This frame joins a robot's forearm drive to its belt-driven wrist. Datum: forearm output centre; z toward the hand, x outward, mm.
- Output: recess 22x2, six M4 on a 32 circle, 3 mm dowel, 9 bore.
- Belt motor: axis along x at z 45, output at x 44; nose 50x7 ending at x 43, gear 66 across behind it; six M3 through-screws on a 59 circle, 3 mm dowel. It must shift 0.8 either way along z, pushed by an M4 cam at z 84.
- Wrist bearing 30x55x10 at z 133, x 38 to 48, held by a ring with six M3 on a 62 circle. The belt runs from x 51.
- M3 threads, z 3.5: camera at x -30, y ±9.5; shell at x -24.5, y ±24. Lid screws M3 through at z 84, y ±15.
- Load: 150 N in any direction at x -65, y ±88, z 133.
- 60 a year, for both arms.

The frame is an L: a 7 mm pad on the forearm's output, and a 7 mm cheek at x 36 to 43 that carries motor and bearing in one plane, so the belt runs true. Round the bearing the cheek thickens to x 48, for a full 10 mm seat with a 2 mm shoulder behind it.

The belt is tensioned by moving the motor, so its nose, screws and dowel all sit in slots. Nuts slide in wider slots cut 3.5 mm deep from the outside.

These slots settle the material. In its worst direction, 150 N acts √(104.5² + 88²) = 137 mm from the cheek's middle at the motor: 20.5 N m. Beside the motor only two slotted strips remain, with a modulus of about 61 mm³ together. Standing alone they would see about 340 MPa. That is above the yield of 6061-T6 and about two thirds of that of 7075-T6; the motor's steel ring, clamped there, helps further. Milling from solid gives seat, slots and pad in known relation.

CAD program (CadQuery, mm):

```python
"""Wrist frame."""

import math
import cadquery as cq

FOREARM = 301
FORE_TWIST_FACE = 168
BELT_MOTOR_FACE = 44
LEAD = 0.5
SLIP = 0.04
RACE_PRESS = 0.02
PITCH = {3: 0.5}
CLEAR = {3: 3.4, 4: 4.5}
COVER_SCREW = 3

# The size 17 joint module
M17_D = 66  # gear housing
M17_PCD = 59
M17_SCREW = 3
M17_NOSE_D = 50  # pilot round the crossed roller bearing
M17_NOSE = 7
M17_OUT_PCD = 32
M17_OUT_SCREW = 4
M17_PILOT = 22  # recess in the output
M17_BORE = 9  # for cables
M17_DOWEL = M17_OUT_SCREW - 1

OUTPUT_PROUD, SPIGOT, BOLTS, RING_DOWEL = 1, 2, 6, 15
DOWEL_ROOM = 0.2  # round a gear ring's dowel, which only sets its angle: the pilot centres it and the screws hold it
WRIST_SHELL_X = 30
WRIST_PAD_HALF = 24
LID_SCREWS = [(-15, -252), (15, -252)]
BELT_CENTRES = 88
BELT_X = (51, 63)
WRIST_BEARING, CLAMP_D, CLAMP_PCD, CLAMP = (30, 55, 10), (49, 69), 62, 2
CAMERA_ARM_BOLT = 9.5
ANGLE_PAD = 7  # thickness of the bracket on the output
BELT_TAKE_UP = 0.8
SLOT_FLOOR = 3.5
SLOT_NUT = 5.7
CAM_D = 12
CAM_SCREW = 4

WRIST_REACH = FOREARM - FORE_TWIST_FACE
BEARING_X = BELT_X[0] - 1 - CLAMP - WRIST_BEARING[2]


def belt(work, discs):
    """The outline of a belt that runs anticlockwise round discs (u, v, radius)."""
    runs = [
        math.atan2(d - b, c - a) + math.asin((p - q) / math.hypot(c - a, d - b))
        for (a, b, p), (c, d, q) in zip(discs, discs[1:] + discs[:1])
    ]

    def rim(k, angle):
        u, v, r = discs[k]
        return u + r * math.sin(angle), v - r * math.cos(angle)

    work = work.moveTo(*rim(0, runs[-1]))
    for k, (_, _, r) in enumerate(discs):
        turn = (runs[k] - runs[k - 1]) % math.tau - (math.tau if r < 0 else 0)
        if r:
            work = work.threePointArc(rim(k, runs[k - 1] + turn / 2), rim(k, runs[k]))
        if k < len(discs) - 1:
            work = work.lineTo(*rim(k + 1, runs[k]))
    return work.close()


def tapped(m, depth):
    """A blind thread down from the origin, a pitch deeper for the tap's lead, with the tap drill's run-out."""
    depth, core = depth + PITCH[m], (m - PITCH[m]) / 2
    floor = depth + 2 * PITCH[m]
    return (
        cq.Workplane("XZ")
        .polyline([(0, 0), (0, -floor - 0.6 * core), (core, -floor), (core, -depth), (m / 2, -depth), (m / 2, 0)])
        .close()
        .revolve(360, (0, 0, 0), (0, 1, 0))
    )


def make_wrist_frame():
    """Built on the forearm twist's output: z runs out along the forearm. The belt motor sits in slots, and is screwed from its own side into nuts that slide in them."""
    half, pad = M17_D / 2 + 1, ANGLE_PAD
    inner, outer = BELT_MOTOR_FACE - OUTPUT_PROUD - M17_NOSE, BELT_MOTOR_FACE - OUTPUT_PROUD
    boss = CLAMP_D[1] / 2
    motor = WRIST_REACH - BELT_CENTRES
    top = BEARING_X + WRIST_BEARING[2]

    frame = cq.Workplane("XY").box(outer + WRIST_SHELL_X, 2 * WRIST_PAD_HALF, pad, centered=(False, True, False)).translate((-WRIST_SHELL_X, 0, 0))
    plate = belt(
        cq.Workplane("YZ", origin=(inner, 0, 0)),
        [
            (-WRIST_PAD_HALF, 0, 0),
            (WRIST_PAD_HALF, 0, 0),
            (44, pad + 1, -20),
            (0, motor, half),
            (0, WRIST_REACH, boss),
            (0, motor, half),
            (-44, pad + 1, -20),
        ],
    ).extrude(outer - inner)
    frame = frame.union(plate)
    frame = frame.union(cq.Workplane("YZ", origin=(outer, 0, WRIST_REACH)).circle(boss).extrude(top - outer))

    # Wrist bearing and the screws of its clamp
    seat = (WRIST_BEARING[1] - RACE_PRESS) / 2
    frame = frame.cut(
        cq.Workplane("XY", origin=(0, 0, WRIST_REACH))
        .polyline([(inner, 0), (inner, seat - 3), (BEARING_X, seat - 3), (BEARING_X, seat), (top - LEAD, seat), (top, seat + LEAD), (top, 0)])
        .close()
        .revolve(360, (0, 0, 0), (1, 0, 0))
    )
    frame = frame.cut(
        cq.Workplane("YZ", origin=(inner, 0, WRIST_REACH))
        .polarArray(CLAMP_PCD / 2, 90, 360, BOLTS)
        .circle(COVER_SCREW / 2)
        .extrude(top - inner)
    )

    # On the output: a spigot, a dowel hole, the screws' holes and the cable bore
    frame = frame.union(
        cq.Workplane("XY", origin=(0, 0, 0.2 - SPIGOT))
        .circle((M17_PILOT - SLIP) / 2)
        .extrude(SPIGOT)
        .faces("<Z")
        .chamfer(LEAD)
    )
    frame = frame.cut(cq.Workplane("XY").polarArray(M17_OUT_PCD / 2, 30, 360, BOLTS).circle(CLEAR[M17_OUT_SCREW] / 2).extrude(pad))
    frame = frame.cut(cq.Workplane("XY").center(M17_OUT_PCD / 2, 0).circle((M17_DOWEL + SLIP) / 2).extrude(pad))
    frame = frame.cut(cq.Workplane("XY", origin=(0, 0, -SPIGOT)).circle((M17_BORE + 1.5) / 2).extrude(pad + SPIGOT))

    # Slots along the belt, for the motor's nose, screws, dowel and nuts
    face = cq.Workplane("YZ", origin=(inner, 0, motor))
    dowel = math.radians(90 + RING_DOWEL)
    bolt_slot, dowel_slot = CLEAR[M17_SCREW], M17_SCREW + DOWEL_ROOM
    nose_slot = M17_NOSE_D + SLIP
    frame = frame.cut(face.slot2D(nose_slot + 2 * BELT_TAKE_UP, nose_slot, 90).extrude(outer - inner))
    frame = frame.cut(
        face.polarArray(M17_PCD / 2, 0, 360, BOLTS, rotate=False)
        .slot2D(bolt_slot + 2 * BELT_TAKE_UP, bolt_slot, 90)
        .extrude(outer - inner)
    )
    frame = frame.cut(
        face.pushPoints([(M17_PCD / 2 * math.cos(dowel), M17_PCD / 2 * math.sin(dowel))])
        .slot2D(dowel_slot + 2 * BELT_TAKE_UP, dowel_slot, 90)
        .extrude(outer - inner)
    )
    frame = frame.cut(
        cq.Workplane("YZ", origin=(inner + SLOT_FLOOR, 0, motor))
        .polarArray(M17_PCD / 2, 0, 360, BOLTS, rotate=False)
        .slot2D(SLOT_NUT + 2 * (BELT_TAKE_UP + 0.9), SLOT_NUT, 90)
        .extrude(outer - inner - SLOT_FLOOR)
    )

    # Cam screw and lid screws
    frame = frame.cut(
        cq.Workplane("YZ", origin=(inner, 0, 0))
        .pushPoints([(-BELT_TAKE_UP, motor + (M17_D + CAM_D) / 2)])
        .circle(CLEAR[CAM_SCREW] / 2)
        .extrude(outer - inner)
    )
    frame = frame.cut(
        cq.Workplane("YZ", origin=(inner, 0, 0))
        .pushPoints([(-y, -z - FORE_TWIST_FACE) for y, z in LID_SCREWS])
        .circle(COVER_SCREW / 2)
        .extrude(outer - inner)
    )

    # Threads for the wrist shell and the camera arm
    thread = tapped(COVER_SCREW, 6)
    for s in (1, -1):
        shell_screw = thread.rotate((0, 0, 0), (1, 0, 0), -90 * s).translate((5.5 - WRIST_SHELL_X, s * WRIST_PAD_HALF, 3.5))
        camera_arm_screw = thread.rotate((0, 0, 0), (0, 1, 0), -90).translate((-WRIST_SHELL_X, s * CAMERA_ARM_BOLT, pad / 2))
        frame = frame.cut(shell_screw).cut(camera_arm_screw)
    return frame


result = make_wrist_frame()
```
